If a full cassette tips forward, this bar across its open front keeps 25 wafers in and their rims apart.

- Heights are from the base plate's inner face. The plates are 5 mm thick, the top one's inner face at 271 mm. Wafers, 0.775 mm thick, rest at 13 mm and every 10 mm above.
- Two swinging arms carry the bar outside the plates. Their seats are at −6.5 and 282.5 mm, each with two M3 screws 8 mm apart and a ledge 3 mm from the screw line.
- Measured from the screws' midpoint toward the wafers, the plates' edges are at 8.4 mm and the nearest rims at 29.3 mm.
- To unlock, bar and arms move 4.5 mm toward the base with the wafers in place. The bar may not touch a wafer then.
- Load: 92 N, spread over all the wafers.
- 550 °C, dry; 100 a year.

Slot height comes from the unlocking push. Each slot starts 0.5 mm below its shelf and is 7 mm high, so after 4.5 mm of travel there is still 1.2 mm above the wafer. That leaves 3 mm teeth, 6 mm deep, which reach past the rims.

The bar is laser-cut from 6 mm 304, toothed and lugged in one outline. The lugs, 16 mm wide, pass the plates' edges 0.4 mm outside them and serve as stops. The body between the plates stays 6.5 mm off each, more than the push.

Behind the slots 18 mm of depth remains. Even if the 92 N all acts across the 6 mm thickness, at a section with a 6 mm hole, it gives 92 × (289 / 4 − 250 / 8) / 72, or 52 MPa, as the seats are 289 mm apart and the wafers load about 250 mm between them. At 550 °C, 304 yields at about 90 MPa, so the bar holds. All edges near the wafers are rounded by 1 mm or more, since rims land on them. Four 6 mm holes hold it for milling and polishing, and the lug ends are tapped M3.

The model, in build123d:

```python
"""Latch bar. Its teeth keep the wafers' front rims apart.

x = 0 is the base plate's inner face; the screws' midpoint is at y = 15.5, and the wafers lie toward -y.
"""

from build123d import *

SLOTS, PITCH, SLOT_W, FIRST_SHELF = 25, 10, 6.5, 13
SPAN = 271
THREADS = {3: (0.5, 2.5, 3.4, 6.72), 4: (0.7, 3.3, 4.5, 8.96), 5: (0.8, 4.2, 5.5, 11.2)}
TAP_DEPTH, DRILL_DEPTH = 6.5, 8.5
TOOTH_R, TIP_R = 1.2, 1  # the teeth's noses and tips
PLATE_T = 5
RACK_D = 6
PUSH = 4.5
BAR_TIP = -19.5
BAR_FLOOR = -13.5
BAR_BACK = 4.5
LUG_X = 15.5
BAR_T, BAR_R, BAR_GAP, LUG_W, LUG_SCREW, LUG_HEEL = 6, 2, 6.5, 16, 4, 6  # the lugs pass outside the plates, and stop against them
BAR_SLOT, UNDER_SHELF, ROOT_R = 7, 0.5, 1.5  # pressed or not, the teeth stand clear of wafers on their shelves
KEY_DEPTH = 1.5
LEVER_GAP = PUSH + 0.5
BAR_START, BAR_END = -PLATE_T - KEY_DEPTH, SPAN + PLATE_T + LEVER_GAP + KEY_DEPTH
UP = (Align.CENTER, Align.CENTER, Align.MIN)


def end_holes(y, z, ends=(0, SPAN)):
    """Places at y and -y on the bar's end faces, with z pointing out."""
    return [Pos(x, across, z) * Rot(0, 90 if x > 0 else -90, 0) for x in ends for across in sorted({y, -y})]


SLOT_X = [FIRST_SHELF + SLOT_W / 2 + n * PITCH for n in range(SLOTS)]
BAR_SLOT_X = [x + (BAR_SLOT - SLOT_W) / 2 - UNDER_SHELF for x in SLOT_X]
BAR_HOLES = [Pos(0, LUG_X) * at for at in end_holes(LUG_SCREW, 0, (BAR_START, BAR_END))]
BAR_RACK_HOLES = [(x, (BAR_FLOOR + BAR_BACK) / 2) for x in BAR_SLOT_X[::8]]  # hold the bar on the mill and in the bath


def blind_hole(d, drill, depth=TAP_DEPTH, beyond=DRILL_DEPTH - TAP_DEPTH):
    """The room of a tapped or reamed blind hole under z = 0."""
    with BuildPart(Plane.XY.rotated((180, 0, 0)), mode=Mode.PRIVATE) as hole:
        Cylinder(d / 2, depth, align=UP)
        Cylinder(drill / 2, depth + beyond, align=UP)
    return hole.part


TAPPED = {m: blind_hole(m, THREADS[m][1]) for m in (3, 4)}


def bar_outline(run_out=0):
    """Before its slots are cut; x runs from base to top."""
    inner, outer = LUG_X - LUG_W / 2, LUG_X + LUG_W / 2
    heel = BAR_GAP + LUG_HEEL
    knee = heel + outer - BAR_BACK
    start, end = BAR_START - run_out, BAR_END + run_out
    with BuildSketch() as outline:
        Polygon((start, inner), (BAR_GAP, inner), (BAR_GAP, BAR_TIP), (SPAN - BAR_GAP, BAR_TIP), (SPAN - BAR_GAP, inner), (end, inner),
                (end, outer), (SPAN - heel, outer), (SPAN - knee, BAR_BACK), (knee, BAR_BACK), (heel, outer), (start, outer), align=None)
        fillet(outline.vertices().filter_by_position(Axis.X, 0, SPAN), BAR_R)
    return outline.face()


def bar_slot():
    """One slot of the bar, with the rounds of the teeth beside it."""
    with BuildSketch() as slot:
        with Locations((0, BAR_TIP)):
            Rectangle(BAR_SLOT, BAR_FLOOR - BAR_TIP, align=(Align.CENTER, Align.MIN))
            Rectangle(PITCH, BAR_T, align=(Align.CENTER, Align.MAX))
        fillet(slot.vertices().group_by(Axis.Y)[1].sort_by(Axis.X)[1:3], TOOTH_R)
        fillet(slot.vertices().group_by(Axis.Y)[-1], ROOT_R)
    return slot.face()


outline, slot = bar_outline(), bar_slot()
with BuildPart() as bar:
    with BuildSketch():
        add(outline)
        with Locations(*[(x, 0) for x in BAR_SLOT_X]):
            add(slot, mode=Mode.SUBTRACT)
    extrude(amount=BAR_T / 2, both=True)
    under, *_, over = bar.edges().filter_by_position(Axis.X, BAR_START + 1, BAR_END - 1).group_by(Axis.Z)
    fillet(under + over, TIP_R)
    with Locations(*BAR_RACK_HOLES):
        Hole(RACK_D / 2)
    with Locations(BAR_HOLES):
        add(TAPPED[3], mode=Mode.SUBTRACT)

result = bar.part
```
